- Holds a 3D camera below the overhead beam of a travelling welding robot.
- The beam is a steel box 400 mm high. The post goes on its flat side face.
- The camera's mounting plate, 110 × 80 × 8 mm, has its upper face 542 mm below the beam's underside.
- Camera: 3.5 kg, or about 5 kg with plate and moving share of the post.
- The robot brakes at up to 4.4 m/s² along the rail. The picture must be steady as soon as it stops.
- Fume and spatter; it must not collect dirt.
- One per station, 60 a year.

Steadiness sets the section here, because the weight is trivial. A 60 × 60 × 4 mm hollow section has I of about 0.44 × 10⁶ mm⁴. As a 542 mm cantilever it has a stiffness of 3 × 210,000 × 440,000 / 542³, about 1,700 N/mm. Braking 5 kg at 4.4 m/s² pushes with 22 N and bends it by about 0.01 mm. A closed square is also equally stiff in both directions and resists twist.

The post is S235, like the beam, so the two can be welded and painted together. It is sawn to 750 mm: 542 mm hang free and 208 mm lie against the beam's side, long enough for a weld down each edge. Square saw cuts suit the plate at the bottom and a plug at the top.

CAD program (FreeCAD, mm):

```python
"""Camera post."""

import FreeCAD as App
import Part
from FreeCAD import Vector

CAMERA_POST = 60
CAMERA_POST_LENGTH = 750
CAMERA_POST_WALL = 4


def rounded_bar(width, height, radius, length):
    """Solid bar along z with rounded corners, centred on the origin."""
    bar = Part.makeBox(width, height, length, Vector(-width / 2, -height / 2, -length / 2))
    corners = [e for e in bar.Edges if abs(e.CenterOfMass.z) < 0.001]
    return bar.makeFillet(radius, corners)


def hollow_section(width, height, wall, radius, length):
    """EN 10219 tube along z, centred on the origin."""
    outer = rounded_bar(width, height, radius, length)
    inner = rounded_bar(width - 2 * wall, height - 2 * wall, radius - wall, length)
    return outer.cut(inner)


def make_camera_post():
    return hollow_section(CAMERA_POST, CAMERA_POST, CAMERA_POST_WALL, 2 * CAMERA_POST_WALL, CAMERA_POST_LENGTH)


result = make_camera_post()
Part.show(result)
```
